A servo needs an arm that lets push rods hook on from four sides, 10 mm from the shaft. Rods are 1 to 2 mm thick and each modeller picks his own. At stall a rod pulls 21 N at that radius; steady work is 7 N.

Take the top end of the output shaft as z = 0. The shaft has a 20-tooth spline, 4 mm over the teeth and 3.55 mm at the roots, from z -2.65 up, and a 1.4 mm pilot for a 1.7 x 5 mm screw with a 3.1 mm head. The housing's boss, 11.8 mm across, lies at z -2.8 and must not be touched. Everything, screw head included, stays below z 3.7. Users fit and remove it by hand. Quantity: 200,000 a year.

Four arms in a cross, 24.2 mm over the tips, leave 1.1 mm beyond a 2 mm hole at 10 mm radius. The arms are blank, so the modeller drills for his own rod. PA6 drills cleanly and gives a little on the spline; it is moulded with the spline in place.

The arms are 4.9 mm wide and 1.7 mm thick. At the hub, 21 N x 7.05 mm on that section gives about 22 MPa, and a 0.2 mm radius eases the corner.

The 5.9 mm hub hangs below the arms and takes 2.5 mm of spline with 0.02 mm of interference, a thumb press. It ends 0.3 mm above the boss, and the arms pass 2.4 mm above it. The screw's head sits in a 0.5 mm recess with 0.8 mm of plastic under it.

The model, in build123d:

```python
"""Cross horn, drawn upside down: the hub points to +z, and z = 0 is the outer face, which lies 1.3 mm above the shaft's end once fitted."""

import math
from build123d import *

DRAFT = 0.6  # degrees
CHAMFER = 0.15
PUSH_GRIP = 0.02
SPLINE_D, SPLINE_ROOT_D, SPLINE_TEETH, SPLINE_L = 4, 3.55, 20, 2.5  # 20-tooth micro servo spline
HORN_H, HORN_T, HORN_HUB_D, HORN_EDGE_R, HORN_ROOT_R = 3.8, 1.7, 5.9, 0.3, 0.2
ARM_W = 4.9
CROSS_SPAN = 24.2
HORN_RECESS_D, HORN_RECESS_H, HORN_FREE_D = 3.5, 0.5, 1.9
MAX = (Align.CENTER, Align.CENTER, Align.MAX)


def polar(radius, degrees):
    return radius * math.cos(math.radians(degrees)), radius * math.sin(math.radians(degrees))


def level(z):
    return Plane.XY.offset(z)


def rims(part, z, radius):
    """The round edges of that radius at height z."""
    return [e for e in part.edges().filter_by(GeomType.CIRCLE) if abs(e.arc_center.Z - z) < 1e-4 and abs(e.radius - radius) < 0.02]


def outer_edges(part, z):
    """The outline of the largest flat face at height z."""
    return part.faces().filter_by(Plane.XY).filter_by_position(Axis.Z, z - 1e-4, z + 1e-4).sort_by(SortBy.AREA)[-1].outer_wire().edges()


def spline_plan(z, grip=0):
    pitch = 360 / SPLINE_TEETH
    corners = ((SPLINE_ROOT_D, -0.4), (SPLINE_D, -0.1), (SPLINE_D, 0.1), (SPLINE_ROOT_D, 0.4))
    with BuildSketch(level(z)) as plan:
        Polygon(*[polar((d - grip) / 2, (k + share) * pitch) for k in range(SPLINE_TEETH) for d, share in corners], align=None)
    return plan.sketch


def horn(plate, root_r=HORN_ROOT_R):
    """A plate with the splined hub on it; the outer face lies at z = 0."""
    with BuildPart() as part:
        extrude(plate, HORN_T)
        fillet(outer_edges(part, HORN_T), HORN_EDGE_R)
        for reach in (HORN_H - HORN_T / 2, -HORN_T / 2):
            with BuildSketch(level(HORN_T / 2)):
                Circle(HORN_HUB_D / 2)
            extrude(amount=reach, taper=DRAFT)
        fillet([*outer_edges(part, 0), *outer_edges(part, HORN_H)], HORN_EDGE_R)
        if root_r:
            fillet(rims(part, HORN_T, HORN_HUB_D / 2), root_r)
        extrude(spline_plan(HORN_H, PUSH_GRIP), -SPLINE_L, mode=Mode.SUBTRACT)
        with Locations((0, 0, HORN_H)):
            Cone(SPLINE_ROOT_D / 2, SPLINE_D / 2 + CHAMFER, 2 * CHAMFER, align=MAX, mode=Mode.SUBTRACT)
        with Locations(Plane.YX):
            CounterBoreHole(HORN_FREE_D / 2, HORN_RECESS_D / 2, HORN_RECESS_H)
    return part.part


with BuildSketch() as plate:
    SlotOverall(CROSS_SPAN, ARM_W)
    SlotOverall(CROSS_SPAN, ARM_W, rotation=90)
    fillet([v for v in plate.vertices() if abs(v.X) + abs(v.Y) < ARM_W + 0.1], HORN_EDGE_R)

result = horn(plate.sketch)
```
